Battery, controller and radio of a slope mower lie in a bay between two upright walls. The bay needs a lid that a fitter can swing up with one hand.

Origin: hinge axis, which runs across the machine; x rearward, z up.

- Hinge: two 6 mm lugs at y ±300 are welded under the lid's steep front part.
- Walls: 6 mm thick, outer faces at y ±340. Their top edges slope from (65, 192) to (295, 248) and carry the lid.
- Fuel tanks stand directly outside the walls and rise above them: 680 mm between.
- A mast tube begins at x 507.
- Two latch levers press down at (465, 332), y ±333.
- Below the lid, a small tank reaches z 174 at x 305, and the mast's feet reach z 297 from x 427 rearward.
- The front panel's top edge lies at (−43, 0). The bay's floor begins at (65, −130); between panel and floor the bay is open below.
- The battery is sealed; controller and radio are IP67.
- Rain, washing and falling branches. Build rate 300 a year.

The lid only has to shed water and branches, so I keep it to a single bent sheet of 2 mm S235. It weighs 0.661 × 0.676 × 0.002 m³ × 7,850 = 7.0 kg, light enough for one hand, and the hinge lugs weld straight onto it.

Three bends across the machine make four flats that follow the bay: steep at the front, shallow along the walls' edges, steeper again, and nearly level under the latches. The bends stiffen the sheet across its width. The walls' edges support it along both sides from x 65 to 295; the 198 mm behind that overhang, with the latches on top. Side flanges would jam against the tanks, so it has none.

The width is 676 mm, which leaves 2 mm to each tank. The lid still covers 4 mm of each wall's 6 and reaches under both latch levers. Its rear edge ends at x 493, 14 mm ahead of the mast. The front edge starts at (−22, 17), above and behind the front panel's edge. Rain therefore drips off 21 mm inside the panel, and on level ground it falls out through the open strip, 87 mm ahead of the floor. With the nose up by more than atan(87 / 147) = 31° it lands on the floor, where the sealed battery, controller and radio can stand it.

CAD program (CadQuery, mm):

```python
"""Hood. Here the hinge axis lies at x -435, z 640, not at the origin; x is rearward and z up, as in the brief."""

import cadquery as cq

HOOD_T, HOOD_HALF = 2, 338
HOOD_LINE = [(58, 975), (-19, 965), (-126, 893), (-384, 831), (-457, 657)]


def folded(line, t, half, r=None):
    """The folded sheet that lies to the left of the line, with inner radius r (one thickness, if left out)."""
    r, points, near, far, bends = r or t, [cq.Vector(*p) for p in line], [], [], []
    for k, b in enumerate(points):
        u = (b - points[k - 1]).normalized() if k else (points[1] - b).normalized()
        v = (points[k + 1] - b).normalized() if k < len(points) - 1 else u
        p, turn = b + cq.Vector(-u.y - v.y, u.x + v.x) * (t / (1 + u.dot(v))), u.cross(v).z
        near.append((b.x, b.y))
        far.append((p.x, p.y))
        if abs(turn) > 1e-9:
            bends.append((near[-1], r + t if turn > 0 else r))
            bends.append((far[-1], r if turn > 0 else r + t))

    sheet = (
        cq.Workplane("XZ")
        .workplane(offset=-half)
        .polyline(near + far[::-1])
        .close()
        .extrude(2 * half)
    )
    for (x, z), radius in bends:
        sheet = sheet.edges("|Y").edges(cq.selectors.NearestToPointSelector((x, 0, z))).fillet(radius)
    return sheet


result = folded(HOOD_LINE, HOOD_T, HOOD_HALF)
```
